This floor closes a robot's mop tank and attaches it, 100,000 a year. Origin at the robot's centre on the ground, x forward.

A clear ABS shell with 1.4 walls will be joined to it at z 5.4. The shell's outline lies between radii 184 and 151.4 and is 197 wide, with 1.9 dowel holes at x -132, y ±95.6. A baffle in it, 16 x 11 and centred at x -157, y 48.5, surrounds the air inlet; a wall 1.3 thick runs fore and aft through its middle.

The robot's belly is at z 7. It has two 6.35 sockets at x -104, y ±84, whose inner rims are at z 14.3. The tank pushes in, pulls off by hand, and must rise 1.5 to follow the floor.

A cloth 4 thick lies beneath, on hook patches 0.8 thick. Felt wicks 4.6 across feed it at x -155, y ±22. Filled, the tank weighs 0.15 kg. Water should stop when the cloth is soaked.

The joint must hold water, so the base is of the shell's own material, clear ABS, and is welded on ultrasonically. It is moulded with a ridge 0.4 high round the seam, which the weld melts. The model shows the base after welding, without the ridge; the mould is cut from the model with `welded` set to False. A lip 1.5 high and two dowels place the shell.

The plate is 1.4 thick with its underside at z 4, so the whole floor lies on the cloth. Two lugs reach forward under the belly. Their tops are at z 5.4, which leaves 1.6 of rise, and ribs underneath stiffen them.

Each lug carries a hollow peg 6 across. Its outer side is a tongue 2.4 wide with a 0.6 barb that clicks over the socket's rim; sloped faces let it pull out. A window through the lug lets the injection mould form the barb without a slide.

The wicks are squeezed into 4 mm holes. The 1.2 air inlet opens against the cloth, which shuts it when wet and so stops the flow. It is at y 50.9, beside the baffle's middle wall.

The model, in FreeCAD:

```python
"""Tank base."""

import math
import FreeCAD as App
import Part
from FreeCAD import Vector

WALL, THIN, RIB = 2, 1.5, 1.2
LEAST_DRAFT = 0.6
GAP = 0.3  # height of the barb's edge
LEAD = 0.3
PEG, PEG_D, PEG_TOP = (-104, 84), 6, 16.8
PEG_SEAT = 14.3
TONGUE_W = 2.4
BARB = 0.6
TANK_R = 184
TANK_INNER_R = 151.4
TANK_W = 197
TANK_Z = 4
TANK_WALL = 1.4
TANK_SEAM = TANK_Z + TANK_WALL
DIRECTOR = 0.4
VENT = (-157, 48.5)
DOWEL = (-132, 95.6)
WICK, WICK_D, AIR_INLET = (-155, 22), 4, (VENT[0], VENT[1] + 2.4)
PATCH_T = 0.8


def both(*spots):
    """Each spot and its mirror image across the centre line."""
    return [(x, side * y) for x, y in spots for side in (1, -1)]


def placed(shape, spots):
    """A copy of the shape at each spot."""
    return [shape.translated(Vector(x, y, 0)) for x, y in spots]


def plate(wire, height):
    return Part.Face(wire).extrude(Vector(0, 0, height))


def turned(*outline):
    """A solid of revolution about z, from its (radius, height) corners."""
    points = [Vector(r, 0, z) for r, z in outline]
    face = Part.Face(Part.makePolygon(points + points[:1]))
    return face.revolve(Vector(0, 0, 0), Vector(0, 0, 1), 360)


def posts(spots, d, root, tip):
    """Round posts with draft, d across at their root."""
    lean = abs(tip - root) * math.tan(math.radians(LEAST_DRAFT))
    return placed(turned((0, root), (d / 2, root), (d / 2 - lean, tip), (0, tip)), spots)


def bores(spots, d, mouth, end, lead=LEAD):
    """Holes with a lead-in at their mouth, where they are d across."""
    return placed(turned((0, mouth), (d / 2 + lead, mouth), (d / 2, mouth + math.copysign(lead, end - mouth)), (d / 2, end), (0, end)), spots)


def span(x0, x1, y0, y1, z):
    """A rectangle between its edges."""
    return Part.makePolygon([Vector(x0, y0, z), Vector(x1, y0, z), Vector(x1, y1, z), Vector(x0, y1, z), Vector(x0, y0, z)])


def block(x0, x1, y0, y1, z0, z1):
    return Part.makeBox(abs(x1 - x0), abs(y1 - y0), abs(z1 - z0), Vector(min(x0, x1), min(y0, y1), min(z0, z1)))


def prism(y, width, *outline):
    """An (x, z) profile at y, drawn out to both sides of it."""
    points = [Vector(px, y - width / 2, pz) for px, pz in outline]
    return Part.Face(Part.makePolygon(points + points[:1])).extrude(Vector(0, width, 0))


def tank_outline(z, grow=0, corner=0.8):
    """The tank's outline at a level, with rounded corners."""
    outer, inner = TANK_R + grow, TANK_INNER_R - grow
    y = TANK_W / 2 + grow - corner
    edges, feet = [], []
    for side in (1, -1):
        up = Vector(0, side, 0)
        tops = []
        for reach, way in ((outer - corner, 1), (inner + corner, -1)):
            x = -math.sqrt(reach ** 2 - y ** 2)
            centre = Vector(x, side * y, z)
            away = Vector(x, side * y, 0) * (way / reach)
            foot, top = centre + away * corner, centre + up * corner
            middle = centre + (away + up).normalize() * corner
            edges.append(Part.Arc(foot, middle, top).toShape())
            feet.append(foot)
            tops.append(top)
        edges.append(Part.LineSegment(tops[0], tops[1]).toShape())
    edges.append(Part.Arc(feet[0], Vector(-outer, 0, z), feet[2]).toShape())
    edges.append(Part.Arc(feet[1], Vector(-inner, 0, z), feet[3]).toShape())
    return Part.Wire(Part.sortEdges(edges)[0])


def lug_outline(side):
    """The lug round a peg, from inside the tank's outline."""
    points = [Vector(PEG[0] + x, side * (PEG[1] + y), TANK_Z) for x, y in ((0, 5.6), (-18, 10), (-34, -15), (0, -5.6))]
    nose = Part.Arc(points[-1], Vector(PEG[0] + 5.6, side * PEG[1], TANK_Z), points[0])
    return Part.Wire(Part.makePolygon(points).Edges + [nose.toShape()])


def barb_windows():
    """The room under each peg's barb, open through the lug."""
    return [block(PEG[0] - TONGUE_W / 2, PEG[0] + TONGUE_W / 2, side * (PEG[1] + 2), side * (PEG[1] + PEG_D / 2 + BARB + 0.6), 0, PEG_SEAT + BARB + GAP / 2) for side in (1, -1)]


welded = True  # the base in the finished tank; False gives the moulding, with its ridge and 0.1 of room beside the lip

base = plate(tank_outline(TANK_Z), TANK_WALL)
base = base.multiFuse([plate(lug_outline(side), TANK_WALL) for side in (1, -1)]).removeSplitter()

# an energy director runs round the middle of the seam; the ultrasonic weld melts it flat, into the gap beside the lip that locates the top
if not welded:
    lean = DIRECTOR * math.tan(math.radians(30))
    outside, inside = -TANK_WALL / 4, -3 * TANK_WALL / 4
    ridge = Part.makeLoft([tank_outline(TANK_SEAM, outside), tank_outline(TANK_SEAM + DIRECTOR, outside - lean, 0.8 - lean)], True, True)
    room = Part.makeLoft([tank_outline(TANK_SEAM, inside), tank_outline(TANK_SEAM + DIRECTOR, inside + lean, 0.8 + lean)], True, True)
    base = base.fuse(ridge.cut(room))

lip = plate(tank_outline(TANK_SEAM, -TANK_WALL - (0.03 if welded else 0.1)), THIN)
lip = lip.cut(plate(tank_outline(TANK_SEAM, -TANK_WALL - 1.1), THIN))
for x, y in both(DOWEL):
    lip = lip.cut(Part.makeCylinder(3.2, THIN, Vector(x, y, TANK_SEAM)))
dowels = [Part.makeCylinder(0.8, 2.5, Vector(x, y, TANK_SEAM)) for x, y in both(DOWEL)]
base = base.multiFuse(lip.Solids + dowels).removeSplitter()

# hollow pegs push into the chassis; the lugs are ribbed underneath and stand clear of the belly, so that the tank floats on its cloth
r, bore, keel = PEG_D / 2, PEG_D / 2 - THIN, TANK_Z - WALL
pegs = placed(turned((bore, TANK_SEAM), (r + 0.06, TANK_SEAM), (r - 0.05, PEG_TOP - 0.8), (r - 0.4, PEG_TOP), (bore + 0.13, PEG_TOP)), both(PEG))
pegs += placed(turned((bore - 0.1, TANK_Z), (r + WALL, TANK_Z), (r + 0.6, keel), (bore, keel)), both(PEG))
for y in (-2.5, 2.5):
    pegs += placed(prism(y, RIB, (-2, TANK_Z), (-2, keel), (-9, keel), (-20, TANK_Z)), both(PEG))
base = base.multiFuse(pegs).removeSplitter()

# the outer side of each peg is a tongue, whose barb clicks over the socket
tongue = turned((bore, TANK_Z), (r - 0.15, TANK_Z), (r - 0.03, PEG_SEAT - 0.03), (r + BARB, PEG_SEAT + BARB), (r + BARB, PEG_SEAT + BARB + GAP), (r - 0.4, PEG_TOP), (bore + 0.14, PEG_TOP))
lean = (PEG_TOP - TANK_SEAM) * math.tan(math.radians(LEAST_DRAFT))
for (x, y), side, window in zip(both(PEG), (1, -1), barb_windows()):
    half = TONGUE_W / 2 + 1.15
    slot = Part.makeLoft([
        span(x - half, x + half, y + side * 0.6, y + side * PEG_D, PEG_TOP),
        span(x - half + lean, x + half - lean, y + side * (0.6 + lean), y + side * (PEG_D - lean), TANK_SEAM),
    ], True, True)
    base = base.cut(slot).cut(window)
    barbed = tongue.common(block(-TONGUE_W / 2, TONGUE_W / 2, 0, side * PEG_D, 0, PEG_TOP))
    base = base.fuse(barbed.translated(Vector(x, y, 0))).removeSplitter()

# seats for two wicks, and the air inlet that the wet cloth shuts
seats = posts(both(WICK), WICK_D + 2.8, TANK_Z, TANK_Z - PATCH_T) + posts([AIR_INLET], 3.6, TANK_Z, TANK_Z - PATCH_T)
base = base.multiFuse(seats)
for hole in bores(both(WICK), WICK_D, TANK_Z - PATCH_T, TANK_SEAM) + bores([AIR_INLET], 1.2, TANK_Z - PATCH_T, TANK_SEAM, 0.2):
    base = base.cut(hole)

result = base.removeSplitter()
Part.show(result)
```
